Each cup of a vacuum gripper shuts itself off with a 6 mm steel ball, and the ball needs a seat. There are 5,500 a year.

The seat goes into an aluminium housing from above. The bore is 9.3 H7 for 4 mm, down to a shoulder where it narrows to the ball's room of 8.2 mm. Above those 4 mm it widens to 9.5 mm. With the valve shut, the ball's centre lies 1.9 mm from the shoulder, on the ball's side.

When shut, one side is at −60 kPa. That and the ball's blows push the seat away from the shoulder, and nothing lies behind it. The shut valve must still leak about 0.16 Nl/s, so that a cup covered later is emptied and its ball falls open. The leak has to be the same in every cup. Air is filtered through a mesh with openings 0.9 mm square.

The seat has to hold itself in, so it is a press fit: 9.33 mm, +0.015/0, in 9.3 H7. Interference is between 0.015 and 0.045 mm. The vacuum pushes with only 68 mm² × 0.06 MPa = 4 N. The seat is 4 mm thick and grips over 3.7 mm, behind a 0.3 mm chamfer that leads it in.

Free-cutting brass suits a small part turned from bar and parted off.

The ball meets a 90° cone on a circle of 6 / √2 = 4.24 mm. The cone runs from 4.6 mm at the face to the 3.8 mm hole, so the contact lies well inside it.

The leak is a separate drilled hole of 1 mm, because a deliberately poor seat would vary from cup to cup. Its 0.79 mm² passes about 0.16 Nl/s at sonic speed. It stands 3.1 mm off the axis, outside the cone and inside the 8.2 mm room, so neither ball nor shoulder covers it.

The part in build123d (millimetres):

```python
"""Valve seat, drawn upside down: z = 0 is the face that meets the shoulder, and the ball lies on the +z side."""

import math
from build123d import *

VALVE_D = 9.3
VALVE_H = 4
VALVE_HOLE_D = 3.8
VALVE_MOUTH_D = 4.6
VALVE_CHAMFER = 0.3
BYPASS_D, BYPASS_R = 1, 3.1  # calibrated hole
PRESS = 0.03  # interference of the valve seat: twice the H7 of its bore


def taper(d_large, d_small, angle):
    """Length of a cone of that included angle between two diameters."""
    return (d_large - d_small) / 2 / math.tan(math.radians(angle / 2))


def outline(points):
    """A closed sketch through (x, y), or (x, y, radius) where the corner is rounded."""
    with BuildSketch() as sketch:
        with BuildLine():
            Polyline(*[p[:2] for p in points], close=True)
        make_face()
        for x, y, radius in (p for p in points if len(p) == 3):
            fillet(sketch.vertices().sort_by_distance((x, y, 0))[0], radius)
    return sketch.sketch


def turned(points):
    """The solid of revolution about z of a half section, given as (diameter, z) or (diameter, z, radius)."""
    section = outline([(p[0] / 2, *p[1:]) for p in points])
    with BuildPart() as solid:
        with BuildSketch(Plane.XZ):
            add(section)
        revolve(axis=Axis.Z)
    return solid.part


d, edge = VALVE_D + PRESS, VALVE_CHAMFER
disc = turned([(VALVE_HOLE_D, -VALVE_H), (d, -VALVE_H), (d, -edge), (d - 2 * edge, 0), (VALVE_MOUTH_D, 0), (VALVE_HOLE_D, -taper(VALVE_MOUTH_D, VALVE_HOLE_D, 90))])
with BuildPart() as seat:
    add(disc)
    with Locations((BYPASS_R, 0)):
        Hole(BYPASS_D / 2)

result = seat.part
```
